A two-blade folding propeller needs its upper holding part. Measure from the shaft axis and the top of the hub plate below.

The blades pivot at x = ±23. Each root is 20 mm round, and with its two washers it fills 8 mm above the plate. The upper washer is 18 mm across. A shoulder screw comes up through each root; its 5 mm shoulder ends at height 8, and an M4 thread 5 mm long follows. The rotor has M3 threads under the plate at x = ±9. The shaft's head, 10 mm across, stands 0.5 mm above the plate in the middle.

At 5,000 rpm a 33 g blade, with its centre of mass 110 mm out, pulls outward with 1 kN. This part takes about half; the hub plate takes the rest. The blades must stay free to swing. It works outdoors in spray. 80,000 a year.

The washers need a fixed 8 mm gap, whatever the screws' torque. So the clamp stands on two posts of its own, 8 mm high, at x = ±9. The M3 screws pass through them and press the posts on the hub plate, not on the blades.

The posts taper from 7 mm at the top to 6.3 mm at the foot. That leaves 0.8 mm to the shaft's head on one side and 0.5 mm to the blade roots on the other.

The plate is 5 mm thick, 68 mm long and shaped like a dog bone. Its lobes are 21 mm wide and cover the washers; the waist is 14 mm. M4 threads run through the full 5 mm at x = ±23. Half of 1 kN on 4 × 5 mm gives 25 MPa of bearing pressure, which A380 carries.

Die casting forms plate and posts in one piece. The holes are then drilled and tapped in a jig. The upper edges are rounded by 2.5 mm.

CAD program (CadQuery, mm):

```python
"""Blade clamp. Z = 0 is the underside of its own plate, 8 mm above the top of the hub plate."""

from math import atan2, radians, tan
import cadquery as cq

CLEAR_M3 = 3.4
BELL_TOP = 52
BLADE_PIVOT = 23
ROOT_D = 20
ROOT_T = 6
WASHER_T = 1
HUB_PLATE_T = 2
BLADE_CLAMP_T = 5
PROP_SCREW_X = 9
WAVE_GAP = 1
BLADE_Z = BELL_TOP + HUB_PLATE_T + WAVE_GAP + ROOT_T / 2
BLADE_CLAMP_Z = BLADE_Z + ROOT_T / 2 + WASHER_T

cast = False

end, lobe, waist = BLADE_PIVOT + ROOT_D / 2 + 1, ROOT_D / 2 + 0.5, 7
post = BELL_TOP + HUB_PLATE_T - BLADE_CLAMP_Z


def outline(inset=0):
    """The plate's outline moved inward; its corner radii follow."""
    shift = inset * tan(atan2(lobe - waist, 14 - 7) / 2)
    quarter = [
        (7 + shift, waist - inset, 5 + inset),
        (14 + shift, lobe - inset, 9 - inset),
        (end - inset, lobe - inset, 10 - inset),
    ]
    half = [(x, -y, r) for x, y, r in quarter] + quarter[::-1]
    corners = half + [(-x, -y, r) for x, y, r in half]
    points = [(x, y) for x, y, _ in corners]
    sketch = cq.Sketch().polygon(points + points[:1])
    for x, y, r in corners:
        sketch = sketch.reset().vertices(cq.selectors.NearestToPointSelector((x, y, 0))).fillet(r)
    return sketch.reset()


top = outline(BLADE_CLAMP_T * tan(radians(3))).moved(cq.Location((0, 0, BLADE_CLAMP_T)))
plate = (
    cq.Workplane("XY")
    .placeSketch(outline(), top)
    .loft(ruled=True)
    .faces(">Z")
    .edges()
    .fillet(2.5)
)

posts = (
    cq.Workplane("XY")
    .pushPoints([(-PROP_SCREW_X, 0), (PROP_SCREW_X, 0)])
    .circle(7 / 2)
    .extrude(post, taper=2.5)
)
part = plate.union(posts)

if not cast:
    screws = (
        cq.Workplane("XY", origin=(0, 0, post))
        .pushPoints([(-PROP_SCREW_X, 0), (PROP_SCREW_X, 0)])
        .circle(CLEAR_M3 / 2)
        .extrude(BLADE_CLAMP_T - post)
    )
    pivots = (
        cq.Workplane("XY")
        .pushPoints([(-BLADE_PIVOT, 0), (BLADE_PIVOT, 0)])
        .circle(4 / 2)
        .extrude(BLADE_CLAMP_T)
    )
    part = part.cut(screws).cut(pivots)

result = part
```
